The upper of two plates that form a hexacopter's hub. Datum: hub centre, top face; y points aft; arms at 0, 60 ... 300° from x; r runs along an arm, t across it.

- Arm roots, under the plate from r 135: two cheeks at t ±16, each with 3 mm pegs at r 138.5 and 154.5 and an M2.5 thread at r 146.5. The arms' faces start at r 159.
- Arm locks: 4 mm pivot at r 144; 3 mm pin at r 149.6, t 3.9; M5 plunger at r 137.4, t -4.6; M2.5 screw at r 131.
- M2.5 spacers: r 130, t ±41.5 midway between arms; r 117, t ±10.5 on arms 0, 180, 240 and 300°.
- M2.5 threads for things on top: (±49, 77), (±95, -4), (11, -110), (-12, -110), (±48, 104.6), (±68.9, 94.9).
- Cable ways: 60 x 24 at (0, 48); 14 x 28 at (±36, -45).
- Each arm at full thrust pushes inward with 450 N.
- Outdoors, rough landings; 2,000 a year.

The load lies in the plane of the plate, so a flat sheet does the work. 450 N over a lobe 52 mm wide and 2 mm thick is only 4 MPa. What needs strength is the metal left around the holes: 2 mm between the outer peg holes and the edge, 3 mm between lock pivot and stop pin. A rough landing must not stretch those, hence 7075-T6.

The outline is a hexagon, 284 mm across its flats, with a lobe at each arm. The lobes end at r 158.2, just short of the arms' faces.

At 2,000 a year laser cutting needs no die and makes outline, windows and clearance holes in one pass. Pegs get 3.3 mm holes and M2.5 screws 2.9 mm. Two millimetres is too thin for a good M2.5 thread, so the ten threads for things on top are clinch nuts. Their 4.2 mm holes are drilled afterwards in a jig, because the nuts need a true size. The nuts must be the hardened kind made for stainless sheet: common steel ones bite only into sheet up to about 80 HRB, and 7075-T6 has about 87. The cable windows have round corners, so that grommets fit.

The part in CadQuery (millimetres):

```python
"""Top plate."""

import math
import cadquery as cq

PLATE = 2
HUB_FLAT, LOBE_TIP, LOBE_ROOT, LOBE_END = 142, 158.2, 36, 26
CHEEK_T = 16
CHEEK_SCREW_R = 146.5
PEG_RS, PEG_D = (138.5, 154.5), 3
BAY_SPACER = (130, 41.5)
ARM_SPACER = (117, 10.5)
SPACED_ARMS = (0, 3, 4, 5)
CLINCH_HOLE = 4.2
WIDE_WINDOW = (60, 24)
TOP_WINDOW = (0, 48)
NARROW_WINDOW = (14, 28)
MODULE_WINDOWS = ((36, -45), (-36, -45))
LOCK_R = 144
LOCK_TURN = 70
LOCK_PIN = 6.8
LOCK_SCREW = 13
DETENT_R = 8
COVER_SCREWS = [(49, 77), (-49, 77), (95, -4), (-95, -4)]
MASTS = [(0, -110, 180), (58, 100, -25), (-58, 100, 205)]  # x, y of each mast's foot on the plate, and the direction of its row of screws in degrees
FOOT_SCREWS = (-11, 12)
SIGNS = (1, -1)


def turned_by(angle, x, y=0):
    c, s = math.cos(math.radians(angle)), math.sin(math.radians(angle))
    return x * c - y * s, x * s + y * c


LOCK_PIN_AT, DETENT_AT = turned_by(LOCK_TURN / 2, LOCK_PIN), turned_by(180 + LOCK_TURN / 2, DETENT_R)
CHEEK_SCREWS = [turned_by(60 * k, CHEEK_SCREW_R, s * CHEEK_T) for k in range(6) for s in SIGNS]
PEGS = [turned_by(60 * k, r, s * CHEEK_T) for k in range(6) for s in SIGNS for r in PEG_RS]
SPACERS = [turned_by(30 + 60 * k, BAY_SPACER[0], s * BAY_SPACER[1]) for k in range(6) for s in SIGNS]
SPACERS += [turned_by(60 * k, ARM_SPACER[0], s * ARM_SPACER[1]) for k in SPACED_ARMS for s in SIGNS]
FOOT_BOLTS = [(x + turned_by(way, u)[0], y + turned_by(way, u)[1]) for x, y, way in MASTS for u in FOOT_SCREWS]


def hub_plate(tip):
    root = (HUB_FLAT - LOBE_ROOT / 2) / math.cos(math.radians(30))
    lobe = [(root, -LOBE_ROOT), (tip, -LOBE_END), (tip, LOBE_END), (root, LOBE_ROOT)]
    corners = [turned_by(60 * k, r, t) for k in range(6) for r, t in lobe]
    between = (math.hypot(root, LOBE_ROOT) + math.hypot(tip, LOBE_END)) / 2  # parts the root corners from the tip corners
    return (
        cq.Workplane("XY")
        .polyline(corners)
        .close()
        .extrude(-PLATE)
        .edges("|Z")
        .filter(lambda e: math.hypot(e.Center().x, e.Center().y) < between)
        .fillet(6)
        .edges("|Z")
        .filter(lambda e: math.hypot(e.Center().x, e.Center().y) > between)
        .fillet(5)
    )


def window(size, at):
    x, y = size
    return (
        cq.Workplane("XY")
        .box(x, y, PLATE, centered=(True, True, False))
        .edges("|Z")
        .fillet(min(x, y) / 2 - 0.5)
        .translate((*at, -PLATE))
    )


def frame_holes(plate):
    """What both hub plates share: pegs, cheek screws and spacers."""
    return plate.pushPoints(PEGS).hole(PEG_D + 0.3).pushPoints(CHEEK_SCREWS + SPACERS).hole(2.9)


plate = frame_holes(hub_plate(LOBE_TIP))

for (x, y), d in (((0, 0), 4.2), (LOCK_PIN_AT, 3.4), (DETENT_AT, 5.4), ((-LOCK_SCREW, 0), 2.9)):
    plate = plate.pushPoints([turned_by(60 * k, LOCK_R + x, y) for k in range(6)]).hole(d)

plate = plate.pushPoints(COVER_SCREWS + FOOT_BOLTS).hole(CLINCH_HOLE)

plate = plate.cut(window(WIDE_WINDOW, TOP_WINDOW))
for at in MODULE_WINDOWS:
    plate = plate.cut(window(NARROW_WINDOW, at))

result = plate
```
